The last joint of a robot arm ends in a spigot; the tool plate sits 27 mm beyond its tip. This part connects them and houses a small circuit board. z = 0 is 10 mm behind the spigot's tip, and z points to the tool.

- Spigot: Ø75.96, 10 mm long, with an O-ring at its tip. It has twelve radial M4 threads at z = 4.6, the first at 15°, and a Ø4 dowel at 0° that ends at radius 41.5. Screw heads are Ø7 × 2.8. A rubber band, 7.6 wide and 1 thick, hides them.
- Tool plate: Ø88, seated at z = 37, with a Ø63.96 pilot 2 mm long. It has ten M4 × 12 screws on Ø76, every 30° except 0° and 180°, which reach 8.5 mm past the seat.
- An M8 × 1 panel socket points out at 0°, z = 28.
- The board is Ø58, with slack leads round it. It is screwed to the tool plate and lies at z = 30.4 to 32.

Loads reach 70 Nm. IP54. Yearly need: 1,000.

Nearly every surface is round and two of them must be coaxial, so I turn this part from 6061-T6 bar, mill the socket's seat, drill the holes and anodise it. A casting would need the same cuts.

The outside is Ø88, flush with the plate. The Ø76 bore takes the spigot for 10 mm, then steps in to Ø64. The step is the floor for the spigot's O-ring, and Ø64 leaves 3 mm round the board for its leads. The 12 mm wall has room for the M4 threads, 10 mm deep, with a groove for a 1 mm O-ring inside their circle, so the screws stay outside the sealed space.

At the joint end, the twelve heads sit on flat seats below a 1 mm deep groove, where the band covers them. An open slot receives the dowel. The M8 socket screws into the wall on a flat 1.5 mm deep. It would cut into a plate screw at 0°, which is why that place stays empty.

The model, in build123d:

```python
"""Tool body."""

import math
from types import SimpleNamespace
from build123d import *

TOOL_LENGTH = 108.5
SEAM_GAP = 0.5  # between the joint's housing and this part, which turns
LEAD = 0.5
CIRCLE = 12  # places round a circle, if no count is given
HEAD_PLAY = 0.4
SLOT_PLAY = 0.04
RIM_LIP = 0.8
LIP_SUNK = 0.4
SEAM_REBATE = (2, 1.15)
FACE_CORD, FACE_GROOVE = 1, (1.5, 0.75)  # the O-ring under the tool plate, squeezed by 25%
CAM_PILOT = 3
BEARING_WIDTH = 7
BEARING_SHOULDER = 1.5
STATOR_TOP = 15
CAN_TOP = 26
WEB_FOOT = 5.1
WEB_TOP = 10
MOUNT_HEIGHT = 16.5
POST_LAND = 4
BEARING_LIP = (1.2, 0.8)
RING_THICK = 4
TRACK_WIDTH = 5
TUBE_STEP = 0.5
BOARD_THICK = 1.6
MAIN_PLUG, WRIST_PLUG, TOOL_PLUG, LARGE_MOTOR_PLUG, MEDIUM_MOTOR_PLUG, SMALL_MOTOR_PLUG = (SimpleNamespace(pitch=p, rows=n, high=h, amps=a) for p, n, h, a in (
    (4.2, 5, 19.5, 13), (2.5, 5, 14, 8), (2.5, 3, 14, 8), (5.7, 4, 25, 23), (4.2, 4, 19.5, 13), (2.5, 4, 14, 8)))
METRIC = {d: SimpleNamespace(pitch=p, head=h, key=k, clear=c, sunk=s) for d, p, h, k, c, s in (
    (2.5, 0.45, 4.5, 2, 2.9, 5), (3, 0.5, 5.5, 2.5, 3.4, 6), (4, 0.7, 7, 3, 4.5, 7.5), (5, 0.8, 8.5, 4, 5.5, 9.5), (6, 1, 10, 5, 6.6, 11))}
LOW_HEAD = {4: SimpleNamespace(high=2.8, key=2.5), 5: SimpleNamespace(high=3.5, key=3)}  # DIN 7984


class Size(SimpleNamespace):
    """The sizes of the arm's last joint. Its heights run from the joint's centre, away from the tool; this part's z runs toward the tool."""

    __hash__ = object.__hash__

    def __init__(self, **sizes):
        super().__init__(**sizes)
        self.end = SEAM_GAP - self.out
        self.slope = math.tan(math.radians(self.slant))
        self.seam_top = self.seam + self.slope * self.r
        self.rim_r = self.r - self.band
        self.lip_r = self.r - LIP_SUNK
        self.rim = RIM_LIP + self.band_width
        self.rim_screw_at = RIM_LIP + self.band_width / 2
        self.rim_bore = METRIC[self.rim_screw[0]].head + HEAD_PLAY
        self.rim_seat = LOW_HEAD[self.rim_screw[0]].high + self.head_sunk
        self.seam_ring = self.spigot - 2 * SEAM_REBATE[0]
        self.flange_face = -self.out - self.depth
        self.gear_face = 3 - self.out
        self.tube_foot = self.gear_face - 7
        self.tube_seat = self.tube[0] - TUBE_STEP
        self.flange_hole = self.tube[1] - 1
        self.ring_face = self.gear_face + self.spline_width
        self.hat_face = self.ring_face + self.ring_width
        self.shield_face = self.hat_face + self.hat_thick
        self.can_face = self.shield_face + self.plate
        self.shoulder = self.can_face + self.plate
        self.cam_face = self.gear_face + 3
        self.shaft_face = self.cam_face + self.cam_width - CAM_PILOT
        self.seal_track = self.front[0] + 2 * BEARING_SHOULDER
        self.front_bearing_at = self.shield_face + 2
        self.rotor_face = self.front_bearing_at + BEARING_WIDTH
        self.stator_face = self.rotor_face + 2
        self.core_top = STATOR_TOP - self.end_turn
        self.leads_floor = self.stator_d / 2 - 3.5
        self.brake_top = CAN_TOP + self.brake_height
        self.motor_ring_at = self.brake_top + 0.5
        self.shaft_end = self.motor_ring_at + RING_THICK
        self.motor_track_r = (self.track_d - TRACK_WIDTH) / 2
        self.web_foot = self.brake_top + WEB_FOOT
        self.tube_bearing_at = self.web_foot + BEARING_LIP[1]
        self.web_top = self.brake_top + WEB_TOP
        self.output_ring_at = self.web_top + 0.3
        self.output_track_r = (self.output_track_d - TRACK_WIDTH) / 2
        self.tube_top = self.web_top + RING_THICK
        self.channel = round(self.pillar_r / math.sqrt(2) - POST_LAND)
        self.board_at = self.brake_top + MOUNT_HEIGHT
        self.board_top = self.board_at + BOARD_THICK
        self.boss_foot = self.board_top + self.long_standoff
        self.cap_seat = self.boss_foot + 2.5


SMALL = Size(
    name="Small", r=44, belly=45.5, taper=1.3, out=57, port=68, seam=40, slant=25, top=92, crown=3.5, top_half=40, panel_half=31,
    band_width=7.6, band=1,  # the band covers the heads of the rim screws
    wall=4, blend_wall=None, spigot=76, link_slip=0.08, depth=10, rim_screw=(4, 8), rim_screws=12, head_sunk=0.2, seam_dowel=(4, 8), ledge=8, opening=68, tab_width=2.8,
    gear=17, ratio=100, gear_d=80, spline_d=60, flex_d=44, spline_width=12, ring_width=16, hat_thick=2.5, cam_width=8, outer_circle=74, inner_circle=54,
    gear_screw=(3, 30), output_screw=(3, 25), cam_screw=(2.5, 8), cam_circle=26, brake_screw=(3, 30), plate=2.5, spline_ring=46, brim_ring=65,
    stator_d=60, stator_bore=37, end_turn=5, can_d=66, leads_slot=10, front=(25, 37, "6805"), rear=(20, 32, "6804"), seal_d=34,
    spring_thick=0.6, spring_waves=3, preload=165, plug_way=0,
    shaft_head=33, rotor_seat=23, brake_seat=18, ring_seat=16, shaft_bore=13.5, tube=(12, 9), tube_seal=18, tube_bearing=(15, 21, "6702"), output_seal=70,
    brake_d=58, brake_height=17, brake_r=24.5, track_d=38, output_track_d=30, pillar_r=28.5, long_standoff=22, heat_pad=(26, 13), board_r=36, board_flat=31, board_hole=12,
    plugs=dict(port=(WRIST_PLUG, (22.5, 6.5)), tube=(WRIST_PLUG, (-17.5, 0)), motor=(SMALL_MOTOR_PLUG, (20.5, -7.5))), riser=34.5, wire=2, motor_wire=1.8,
    rated=42, peak=70, motor="200 W, 0.55 Nm at 4 A rated, 1 Nm peak", brake_nm=0.6, brake_watts=7,
    grams=dict(flexspline=70, spline=105, outer=230, inner=150, cam=60, stator=180, winding=105, rotor=85, brake=180, disc=4, hub=11))
PILOT_HIGH = 6.5
TOOL_PLATE, PLATE_CIRCLE, PLATE_SCREW = 8, 76, (4, 12)
PLATE_ANGLES = [a for a in range(0, 360, 30) if a % 180]
TOOL_BODY = TOOL_LENGTH - SMALL.out - PILOT_HIGH - TOOL_PLATE
TOOL_ROOM = 64
PLATE_RING = 67
SOCKET_AT, SOCKET_FLAT, FLAT_WIDTH, SOCKET_THREAD = 28, 42.5, 14, 8
UP = (Align.CENTER, Align.CENTER, Align.MIN)
DOWN = (Align.CENTER, Align.CENTER, Align.MAX)


def polar(r, angle, z=0):
    return Vector(r * math.cos(math.radians(angle)), r * math.sin(math.radians(angle)), z)


def spots(r, angles, z=0):
    return [Pos(polar(r, a, z)) for a in angles]


def circle_angles(count=CIRCLE, start=0):
    return [start + k * 360 / count for k in range(count)]


def chamfered(corners):
    """An outline of (radius, height) corners; a third number breaks that corner."""
    points = []
    for before, corner, after in zip([corners[-1], *corners], corners, [*corners[1:], corners[0]]):
        here = Vector(corner[:2])
        ends = [here + (Vector(other[:2]) - here).normalized() * corner[2] for other in (before, after)] if len(corner) > 2 else [here]
        points += [(p.X, p.Y) for p in ends]
    return points


def turned(corners):
    """The solid of revolution about Z of such an outline."""
    with BuildPart(mode=Mode.PRIVATE) as part:
        with BuildSketch(Plane.XZ):
            with BuildLine():
                Polyline(chamfered(corners), close=True)
            make_face()
        revolve(axis=Axis.Z)
    return part.part


def ring(inner_d, outer_d, z0, z1):
    return turned([(inner_d / 2, z0), (outer_d / 2, z0), (outer_d / 2, z1), (inner_d / 2, z1)])


def radial_spots(r, angles, back):
    """In the frame of TOOL_PORT, this part's joint end: that far behind its face, each with its z outward."""
    return [Plane(polar(r, a, -back), (0, 0, 1), polar(1, a)).location for a in angles]


def rim_spots(j, r):
    return radial_spots(r, circle_angles(j.rim_screws, 180 / j.rim_screws), j.rim_screw_at)


def slot_end(j):
    """Centre of the round end of the dowel's slot, behind the face of the joint end; the dowel stops short of it."""
    return j.rim_screw_at + 0.5


def port_holes(j):
    """The counterbored holes, and the slot for the dowel."""
    bore, mouth, wall = METRIC[j.rim_screw[0]].clear / 2, j.rim_bore / 2, j.rim_r - j.spigot / 2 + 0.5
    hole = turned([(0, -wall), (bore, -wall), (bore, -j.rim_seat), (mouth, -j.rim_seat), (mouth, j.band), (0, j.band)])
    with BuildPart(mode=Mode.PRIVATE) as slot:
        with BuildSketch(Plane((j.r, 0, 0), (0, 0, 1), (1, 0, 0))):
            SlotCenterToCenter(2 * slot_end(j), j.seam_dowel[0] + SLOT_PLAY)
        extrude(amount=-(j.band + wall))
    return [*(spot * hole for spot in rim_spots(j, j.rim_r)), slot.part]


def ring_groove(bore, cord, groove, z):
    """For an O-ring in a face at that height, whichever way the face looks."""
    return ring(bore + cord - groove[0], bore + cord + groove[0], z - groove[1], z + groove[1])


def drill_depth(d, thread):
    return thread + 2 * METRIC[d].pitch


def tapped(d, thread):
    """A blind tapped hole, down from the origin, with the drill's run-out and point."""
    r, deep = (d - METRIC[d].pitch) / 2, drill_depth(d, thread)
    return turned([(0, 0.5), (d / 2, 0.5), (d / 2, -thread), (r, -thread), (r, -deep), (0, -deep - 0.6 * r)])


TOOL_PORT = Plane((0, 0, 0), (1, 0, 0), (0, 0, -1))
SOCKET = Plane((SOCKET_FLAT, 0, SOCKET_AT), (0, 0, 1), (1, 0, 0))
PLATE_SEAT = PLATE_SCREW[0] + 0.5
PLATE_THREAD = PLATE_SCREW[1] - TOOL_PLATE + PLATE_SEAT + 1.5


def tool_body_outline():
    j = SMALL
    return [(j.spigot / 2, 0, LEAD), (j.lip_r, 0), (j.lip_r, j.rim), (j.r, j.rim), (j.r, TOOL_BODY, 0.2), (TOOL_ROOM / 2, TOOL_BODY, LEAD),
            (TOOL_ROOM / 2, j.depth), (j.spigot / 2, j.depth)]


with BuildPart() as part:
    add(turned(tool_body_outline()))
    add(ring(2 * SMALL.rim_r, 2 * SMALL.r, RIM_LIP, SMALL.rim), mode=Mode.SUBTRACT)
    add([TOOL_PORT * hole for hole in port_holes(SMALL)], mode=Mode.SUBTRACT)
    add(ring_groove(PLATE_RING, FACE_CORD, FACE_GROOVE, TOOL_BODY), mode=Mode.SUBTRACT)
    with Locations(spots(PLATE_CIRCLE / 2, PLATE_ANGLES, TOOL_BODY)):
        add(tapped(PLATE_SCREW[0], PLATE_THREAD), mode=Mode.SUBTRACT)
    with Locations(SOCKET):
        Box(FLAT_WIDTH, SMALL.r, 5, align=UP, mode=Mode.SUBTRACT)
        Cylinder(SOCKET_THREAD / 2, SOCKET_FLAT - TOOL_ROOM / 2 + 1, align=DOWN, mode=Mode.SUBTRACT)

result = part.part
```
